A hollow steel column holds two robot arms by a pad on its front face. Please design the stiffener that stops the face from folding in.

Inside, the column is 700 mm deep and 760 wide. Taking the middle of that space as datum, the front wall is at x -350 and the back wall at x 350. The front corners are bent to an inside radius of 20; the back corners are square. The back wall is added last, so the stiffener can go in from behind.

Two are fitted, 430 mm apart in height. Together they take a tilting moment of 31 kNm from the pad into the side walls. The arms' cables rise through the middle of the column and must pass. 200 a year.

Spread over two stiffeners 430 mm apart, 31 kNm becomes a push or pull of 72 kN on each. A flat plate across the whole inside carries that straight into the side walls, and its edges are there to be welded to them.

I laser-cut it from 10 mm S235, 698 x 758 mm. At the full size of the space, 700 x 760 mm, it would have no play: a column bent slightly narrow wouldn't let it in, and one slightly shallow would leave the back wall standing off. So the width is 1 mm less at each side, and the depth 2 mm less, all of it off the back edge; the welds bridge the gaps at the sides. The front corners have a radius of 21, so they clear the bend of 20. The back corners are almost square, at 2.

A 400 mm hole lets the cables through and leaves a strip 150 mm deep behind the face. If that strip alone carried the load as a simple beam, it would see 72 kN × 760 / 8 = 6.8 kNm, or about 180 MPa, under the steel's 235. The face and its pad share the work.

The part in build123d (millimetres):

```python
"""Column rib."""

import math
from build123d import *

def polar(r, angle):
    return r * math.cos(math.radians(angle)), r * math.sin(math.radians(angle))


def rounded(*corners):
    """The circles that round the corners (x, y, r) of a convex polygon, counter-clockwise."""
    circles = []
    for k, (x, y, r) in enumerate(corners):
        a, b = ((Vector(c[:2]) - Vector(x, y)).normalized() for c in (corners[k - 1], corners[(k + 1) % len(corners)]))
        centre = Vector(x, y) + (a + b) * (r / abs(a.cross(b).Z))
        circles.append((centre.X, centre.Y, r))
    return tuple(circles)


def outline(circles, inset=0):
    """The face inside a band drawn round circles (x, y, r), counter-clockwise."""
    if len(circles) == 1:
        x, y, r = circles[0]
        return Face(Wire.make_circle(r - inset, Plane((x, y, 0))))
    pairs = list(zip(circles, circles[1:] + circles[:1]))
    normals = [math.degrees(math.atan2(b[1] - a[1], b[0] - a[0]) - math.acos((a[2] - b[2]) / math.dist(a[:2], b[:2]))) for a, b in pairs]

    def rim(circle, angle):
        return Vector(circle[:2]) + Vector(polar(circle[2] - inset, angle))

    edges = []
    for k, (a, b) in enumerate(pairs):
        middle = normals[k - 1] + (normals[k] - normals[k - 1]) % 360 / 2
        edges.append(Edge.make_three_point_arc(rim(a, normals[k - 1]), rim(a, middle), rim(a, normals[k])))
        edges.append(Edge.make_line(rim(a, normals[k]), rim(b, normals[k])))
    return Face(Wire(edges))


COLUMN_DEPTH = 720
COLUMN_WIDTH = 780
COLUMN_WALL, COLUMN_BEND = 10, 20
FRONT, REAR = -COLUMN_DEPTH / 2, COLUMN_DEPTH / 2
RIB_HOLE = 400
RIB_PLAY, RIB_BACK_PLAY = 1, 2  # at each side, for the welds to bridge; behind, so that the back wall seats


def column_inside(rear, play):
    half = COLUMN_WIDTH / 2 - COLUMN_WALL - play
    return rounded((rear, -half, 2), (rear, half, 2), (FRONT + COLUMN_WALL, half, COLUMN_BEND + 1), (FRONT + COLUMN_WALL, -half, COLUMN_BEND + 1))


with BuildPart() as rib:
    extrude(outline(column_inside(REAR - COLUMN_WALL - RIB_BACK_PLAY, RIB_PLAY)), -COLUMN_WALL)
    Hole(RIB_HOLE / 2)

result = rib.part
```
